- A lead screw moves this slider, which pulls two links and so sweeps both wings of a drone.
- Datum: screw axis, at the position for 44 degrees of sweep. "Front" is away from the body.
- Screw: M6 with a loose brass nut, 10 across flats and 5.2 high.
- Guides: two 3 mm steel rods, 9.6 either side and 3 in front.
- Links: M3 shoulder screws 17.1 either side, on faces 3.5 behind the axis that lean 5 degrees.
- Travel: 14.6 down and 13.6 up. The cage's end walls are 31.5 below and 23.0 above.
- A deck lies 8.8 behind the axis, with screw tips along its middle.
- Stops on the deck, 12.4 either side, meet the slider's end faces, 7 from its middle, at both ends of travel. There the same faces also press a limit switch by 1.2, 28.2 to the right (seen from the front) and 4.0 behind the axis.
- Force: 140 N, at worst all on one link. Dry running.
- 60 per year.

With all 140 N on one link, the slider tries to tip with 140 x 17.1 = 2.4 N m. The rods must take this, not the screw. Guides 25 long bring it down to about 50 N at each guide end.

The end walls leave unequal room, so the guides reach 16 down and 9 up from the middle. They clear the walls by 0.8 and 0.4 at the ends of travel.

I sinter it in PA12, which slides dry on steel, and ream both guides in one jig to 3.04. The nut drops into a hex pocket from the front and needs no thread in the nylon. A 6.6 bore clears the screw.

The two arms are 4.1 thick and follow the deck's slope 0.25 above it. Each is bored for a threaded insert. They reach 31 out, so that the right one presses the limit switches. A groove 4 wide passes over the screw tips.

The model, in FreeCAD:

```python
"""Crosshead. Holds the lead nut, and slides on the two guide rods, which take any difference between the wings' loads.
Drawn in the aircraft's coordinates: the brief's datum lies at x 0, y -67.3, z 578.0; front is -y, and up is +z."""

import math
import FreeCAD as App
import Part
from FreeCAD import Vector

WING_Y, DIHEDRAL, KINK = -53.2, 5, 6
DECK_N = 5.25
PIVOT_U, PIVOT_Z, SWEEP = 27, 639, 44
PLAY = 0.04
LEVER, LEVER_T, LEVER_N = 20, 3, 6.6
LINK = 62
CROSS_U = 18
CROSS_L = 14
CROSS_REACH = 31
SCREW_Y = -67.3
ROD_X = 9.6
ROD_Y = -70.3
ROD = (3, 60)
GUIDE_D = 6.6
GUIDE_Z = (-16, 9)
Z = Vector(0, 0, 1)
SIDES = (1, -1)


def sin(angle):
    return math.sin(math.radians(angle))


def cos(angle):
    return math.cos(math.radians(angle))


def polar(radius, angle):
    return radius * cos(angle), radius * sin(angle)


def normal(side):
    return Vector(-side * sin(DIHEDRAL), -cos(DIHEDRAL), 0)


def spot(side, u, z, n):
    """A place on the wing plane of that side: a point, and the plane's normal."""
    out = Vector(side * cos(DIHEDRAL), -sin(DIHEDRAL), 0)
    origin = Vector(side * KINK, WING_Y, z) + out * (u - KINK) + normal(side) * n
    return origin, normal(side)


def cross_z(sweep):
    """Where the crosshead stands at that sweep."""
    du, dz = polar(LEVER, 180 + SWEEP - sweep)
    return PIVOT_Z + dz - math.sqrt(LINK ** 2 - (CROSS_U - PIVOT_U - du) ** 2)


CROSS_Z, LINK_N = cross_z(SWEEP), LEVER_N + LEVER_T
LINK_PIVOTS = [spot(s, CROSS_U, CROSS_Z, LINK_N) for s in SIDES]


def block(xs, ys, zs):
    """A box between two x, two y and two z."""
    return Part.makeBox(abs(xs[1] - xs[0]), abs(ys[1] - ys[0]), abs(zs[1] - zs[0]),
                        Vector(min(xs), min(ys), min(zs)))


def boss(places, d, depth):
    """A cylinder under each place."""
    return [Part.makeCylinder(d / 2, depth, point - up * depth, up) for point, up in places]


def drill(shape, places, d, depth):
    for hole in boss(places, d, depth):
        shape = shape.cut(hole)
    return shape


def prism(points, height):
    return Part.Face(Part.makePolygon(points + points[:1])).extrude(Z * height)


def layer(n0, n1, zs, half):
    """The part between two heights over the wing planes."""
    def line(n):
        knee = KINK - n * math.tan(math.radians(DIHEDRAL / 2))
        edge = WING_Y - n - (half - knee) * math.tan(math.radians(DIHEDRAL))
        return [(-half, edge), (-knee, WING_Y - n), (knee, WING_Y - n), (half, edge)]
    return prism([Vector(x, y, zs[0]) for x, y in line(n1) + line(n0)[::-1]], zs[1] - zs[0])


GUIDES = [(Vector(s * ROD_X, ROD_Y, CROSS_Z + GUIDE_Z[1]), Z) for s in SIDES]

ends = (CROSS_Z - CROSS_L / 2, CROSS_Z + CROSS_L / 2)
head = layer(DECK_N + 0.25, LINK_N, ends, CROSS_REACH)
head = head.fuse(block((-ROD_X, ROD_X), (WING_Y - LINK_N + 1, SCREW_Y - 5.6), ends)).removeSplitter()
for guide in boss(GUIDES, GUIDE_D, GUIDE_Z[1] - GUIDE_Z[0]):
    head = head.fuse(guide).removeSplitter()
head = drill(head, GUIDES, ROD[0] + PLAY, GUIDE_Z[1] - GUIDE_Z[0])

# the lead nut's pocket, open to the front
slot = (CROSS_Z - 2.65, CROSS_Z + 2.65)
corners = [polar(5.05 / cos(30), 60 * i) for i in range(6)]
nut = prism([Vector(x, SCREW_Y + y, slot[0]) for x, y in corners], slot[1] - slot[0])
nut = nut.fuse(block((-5.83, 5.83), (SCREW_Y, -80), slot)).removeSplitter()
head = head.cut(nut)

head = drill(head, [(Vector(0, SCREW_Y, ends[1]), Z)], 6.6, CROSS_L)
head = head.cut(block((-2, 2), (WING_Y, WING_Y - DECK_N - 1), ends))  # passes over the tips of the cage's screws
head = drill(head, LINK_PIVOTS, 4, 6)

result = head.removeSplitter()
Part.show(result)
```
